This is the outer cover and grip on one side of a folding pocketknife, 100,000 a year, in a bright colour that survives wet hands and weighing no more than 12 g. With the datum midway between two 3.94 mm posts at (±40, 0), x forward and y toward the back, it also takes three rivets with 1.94 mm tenons and 2.94 mm shoulders at (34, 16), (5, 7.6) and (-13.2, 14.9); the posts reach 1.6 mm past its inner face, the last 0.2 mm chamfered, and screws with 5.3 mm heads must still pull it down, while the front post can push sideways with 680 N. It must cover the folded blade's point at (-32.3, -5.1), bare the blade's nail groove at x = -5, y = -7.3 to -9.8, and leave finger room under a 4.5 mm driver shank that lies along the back from (23, 17) to (-5, 20).

The cover has to be light, bright and stiff enough for the post. I blank and pierce it from 2 mm aluminium 5052-H32, bevel it, and anodise it yellow. At about 3.5 cm³ it weighs 9 g; steel would weigh 27 g.

The 2 mm thickness leaves the post 0.4 mm below the outer face, so the screw pulls on the cover and not on the post. The front post bears on 1.4 mm of wall: 680 / (1.4 × 3.94) = 123 MPa, against a yield of about 190.

The belly is waisted to about y = -3, which bares the nail groove, and drops again toward the rear to cover the blade's point. A relief in the back, down to about y = 14, lets a finger under the driver. The rim has a 1 mm bevel for the hand. Six chamfered windows of 8.5, 6.5 and 4.5 mm save little more than a gram.

The part in OpenSCAD (millimetres):

```openscad
// Upper scale.

$fn = 96;

FRONT_POST = [40, 0];
REAR_POST = [-40, 0];
FRONT_RIVET = [34, 16];
FULCRUM = [5, 7.6];
REAR_RIVET = [-13.2, 14.9];
POSTS = [FRONT_POST, REAR_POST];
RIVETS = [FRONT_RIVET, REAR_RIVET, FULCRUM];
POST_HOLE = 4;
TENON_HOLE = 2;
SCALE_T = 2;
CORNERS = [[-43.2, -9.1], [-45.6, 14.2], [-12, 19.7], [29.8, 19.2], [46.8, 16.1], [44, -7.4]];
WINDOWS = [
    [8.5, [[-27, 10], [35.8, 8.2]]],
    [6.5, [[-15.7, 4.2], [25, 5]]],
    [4.5, [[-6.7, 2], [16.2, 2.4]]],
];
CORNER_R = 1.5;
RIM_CHAMFER = 1;
WINDOW_CHAMFER = 1.1;
UPPER_RELIEF = [[-6.3, 14.7, 6], [26.3, 13.4, 4]];

ARC_STEPS = 24;
eps = 0.01;

relief = UPPER_RELIEF;
groove = [28, -4.5];
belly = [[32.6, CORNERS[5].y, 3], [groove.x, groove.y, 8]];

function xy(v) = [v.x, v.y];

// The outline runs clockwise, so the material is on the right of every edge.
// A line is [point, inward normal].
function line_edge(p, q) =
    let (d = (q - p) / norm(q - p))
    [p, [d.y, -d.x]];

// An arc is [centre, radius], the radius negative where the edge is hollow.
function arc_edge(p, m, q) =
    let (
        u = m - p,
        v = q - p,
        k = cross(u, v),
        uu = u * u,
        vv = v * v,
        c = p + [v.y * uu - u.y * vv, u.x * vv - v.x * uu] / (2 * k)
    )
    [c, -sign(k) * norm(p - c)];

function is_arc(edge) = is_num(edge[1]);

function inward(edge, p) =
    is_arc(edge) ? sign(edge[1]) * (edge[0] - p) / norm(edge[0] - p) : edge[1];

function depth(edge, p) =
    is_arc(edge) ? edge[1] - sign(edge[1]) * norm(p - edge[0]) : (p - edge[0]) * edge[1];

// The point at depth t from both edges, refined step by step from p.
function equidistant(p, e, f, t, steps = 10) =
    steps == 0 ? p :
    let (
        m = inward(e, p),
        n = inward(f, p),
        dm = t - depth(e, p),
        dn = t - depth(f, p),
        move = [dm * n.y - dn * m.y, m.x * dn - n.x * dm] / cross(m, n)
    )
    equidistant(p + move, e, f, t, steps - 1);

// The arc that rounds the corner [x, y, r] between edges e and f.
function fillet(corner, e, f) =
    let (
        p = xy(corner),
        t = -sign(cross(inward(e, p), inward(f, p))) * corner.z
    )
    [equidistant(p, e, f, t), t];

// Points of an arc between two inward normals, moved inward by inset.
function arc_points(arc, n1, n2, inset, ends = true) =
    let (
        start = atan2(n1.y, n1.x),
        turn = atan2(cross(n1, n2), n1 * n2),
        skip = ends ? 0 : 1
    )
    [for (k = [skip : ARC_STEPS - skip])
        let (angle = start + turn * k / ARC_STEPS)
        arc[0] - (arc[1] - inset) * [cos(angle), sin(angle)]];

// The whole outline: both ends, the back with its relief for the driver, and the belly.
function handle_outline(belly, relief, inset = 0) =
    let (
        a = CORNERS[0],
        b = CORNERS[1],
        c = CORNERS[2],
        d = CORNERS[3],
        e = CORNERS[4],
        f = CORNERS[5],
        bend = xy(belly[0]),
        groove = xy(belly[1]),
        edges = [
            arc_edge(a, [-48.6, 2], b),
            arc_edge(b, [-27.5, 19.4], c),
            line_edge(c, xy(relief[0])),
            line_edge(xy(relief[0]), xy(relief[1])),
            line_edge(xy(relief[1]), d),
            arc_edge(d, [39, 18.8], e),
            arc_edge(e, [48.4, 7], f),
            line_edge(f, bend),
            line_edge(bend, groove),
            arc_edge(groove, [3, -2.9], a)
        ],
        rounded = [for (p = CORNERS) [p.x, p.y, CORNER_R]],
        corners = concat(
            [rounded[0], rounded[1], rounded[2]],
            relief,
            [rounded[3], rounded[4], rounded[5]],
            belly
        ),
        n = len(edges),
        fillets = [for (i = [0 : n - 1]) fillet(corners[i], edges[(i + n - 1) % n], edges[i])]
    )
    [for (i = [0 : n - 1])
        let (
            before = edges[(i + n - 1) % n],
            edge = edges[i],
            centre = fillets[i][0],
            next = fillets[(i + 1) % n][0]
        )
        each concat(
            arc_points(fillets[i], inward(before, centre), inward(edge, centre), inset),
            is_arc(edge)
                ? arc_points(edge, inward(edge, centre), inward(edge, next), inset, ends = false)
                : []
        )];

module blank() {
    outline = handle_outline(belly, relief);
    top = handle_outline(belly, relief, RIM_CHAMFER);
    n = len(outline);

    polyhedron(
        points = concat(
            [for (p = outline) [p.x, p.y, 0]],
            [for (p = outline) [p.x, p.y, SCALE_T - RIM_CHAMFER]],
            [for (p = top) [p.x, p.y, SCALE_T]]
        ),
        faces = concat(
            [[for (i = [n - 1 : -1 : 0]) i]],
            [for (ring = [0, n], i = [0 : n - 1])
                let (j = (i + 1) % n)
                [ring + i, ring + j, ring + n + j, ring + n + i]],
            [[for (i = [0 : n - 1]) 2 * n + i]]
        ),
        convexity = 6
    );
}

module hole(d) {
    translate([0, 0, -eps])
        cylinder(d = d, h = SCALE_T + 2 * eps);
}

module window(d) {
    hole(d);
    translate([0, 0, SCALE_T - WINDOW_CHAMFER])
        cylinder(r1 = d / 2, r2 = d / 2 + WINDOW_CHAMFER + eps, h = WINDOW_CHAMFER + eps);
}

difference() {
    blank();

    for (w = WINDOWS, p = w[1])
        translate(p) window(w[0]);

    for (p = POSTS)
        translate(p) hole(POST_HOLE);

    for (p = RIVETS)
        translate(p) hole(TENON_HOLE);
}
```
